- Fixed core of a small outrunner motor that drives a quadcopter's rotor directly.
- Stands on a flat plate, z = 0, with clearance holes for M3 at (±8, 0) and (0, ±9.5) mm; screws come from below and reach 3 mm past the plate. A 7 mm hole in the plate's middle clears the turning shaft and its 6 mm clip; its rim lies under the lower bearing's outer ring.
- Holds two bearings, 8 mm outside and 4 mm wide, at z = 0 to 4 and 7 to 11, with a loose spacer between their outer rings. They go in from below.
- A shaft collar of 4.4 mm stands on the upper bearing and turns.
- Carries a stator: bore 10.05 mm, stack 3.5 mm high, underside at z = 5.7. Its windings start 8.4 mm from the axis and hang down to z = 3.8.
- Three phase leads, each 1.2 mm thick and 1.5 mm apart, run down from the windings past the foot, the middle one at (-6.3, 6.3) mm.
- The rotating bell's web is at z = 14.6.
- Rotor thrust pulls the bearings upward with 4.8 N; torque on the stator is 0.11 N m.
- The stator must run true to the bearings: the air gap is 0.3 mm.
- Yearly need: 400.

With a 0.3 mm air gap, the bearing bore and the stator seat must share one axis. I turn both in one chucking from aluminium bar, then mill the foot to a cross and tap it.

The tube is 10 mm outside and 8 mm inside, which leaves a 1 mm wall. At the top a lip 0.8 mm thick closes the bore to 6.6 mm. It stops the upper bearing's outer ring and takes the 4.8 N, while the 4.4 mm collar turns freely inside it.

A 12 mm shoulder at z = 5.7 sets the stator's height. The stator is bonded: 0.11 N m at 5 mm radius is 22 N over 110 mm², or 0.2 MPa.

The foot is 3.5 mm thick. That takes the full 3 mm of screw and stays 0.3 mm under the windings. Its arms are 6 mm wide, with 2.5 mm fillets at the hub, and metal between them is cut away to save mass and to let the phase leads down.

The part in OpenSCAD (millimetres):

```openscad
// Motor base.

$fn = 96;

M3 = 3;
LEAD_IN = 0.3;
MOTOR_HOLES = [[8, 0], [0, 9.5], [-8, 0], [0, -9.5]];  // motor face: four M3 on 16 x 19
FOOT_T = 3.5;
FOOT_ARM = 6;
FOOT_HUB = 12;
FOOT_FILLET = 2.5;
SEAT_D = 10;
SEAT_H = 5.7;
BEARING_D = 8;
BEARING_W = 4;
OUTER_RING_BORE = 6.6;
SPACER_L = 3;
LIP_T = 0.8;
BEARING_SPAN = 2 * BEARING_W + SPACER_L;
eps = 0.01;

module slot(a, b, width) {
    hull()
        for (p = [a, b])
            translate(p) circle(d = width);
}

module motor_foot_outline() {
    offset(r = -FOOT_FILLET) offset(delta = FOOT_FILLET) {
        slot(MOTOR_HOLES[0], MOTOR_HOLES[2], FOOT_ARM);
        slot(MOTOR_HOLES[1], MOTOR_HOLES[3], FOOT_ARM);
        circle(FOOT_HUB / 2 + 0.2);
    }
}

module seat() {
    height = BEARING_SPAN + LIP_T;
    rotate_extrude()
        polygon([
            [0, 0],
            [SEAT_D / 2, 0],
            [SEAT_D / 2, height - LEAD_IN],
            [SEAT_D / 2 - LEAD_IN, height],
            [0, height]
        ]);
}

module bearing_bore() {
    rotate_extrude()
        polygon([
            [0, -eps],
            [BEARING_D / 2 + LEAD_IN + eps, -eps],
            [BEARING_D / 2, LEAD_IN],
            [BEARING_D / 2, BEARING_SPAN],
            [0, BEARING_SPAN]
        ]);
}

difference() {
    union() {
        linear_extrude(FOOT_T) motor_foot_outline();
        cylinder(d = FOOT_HUB, h = SEAT_H);
        seat();
    }
    bearing_bore();
    translate([0, 0, -eps])
        cylinder(d = OUTER_RING_BORE, h = BEARING_SPAN + LIP_T + 2 * eps);
    for (p = MOTOR_HOLES)
        translate([p[0], p[1], -eps])
            cylinder(d = M3, h = FOOT_T + 2 * eps);
}
```
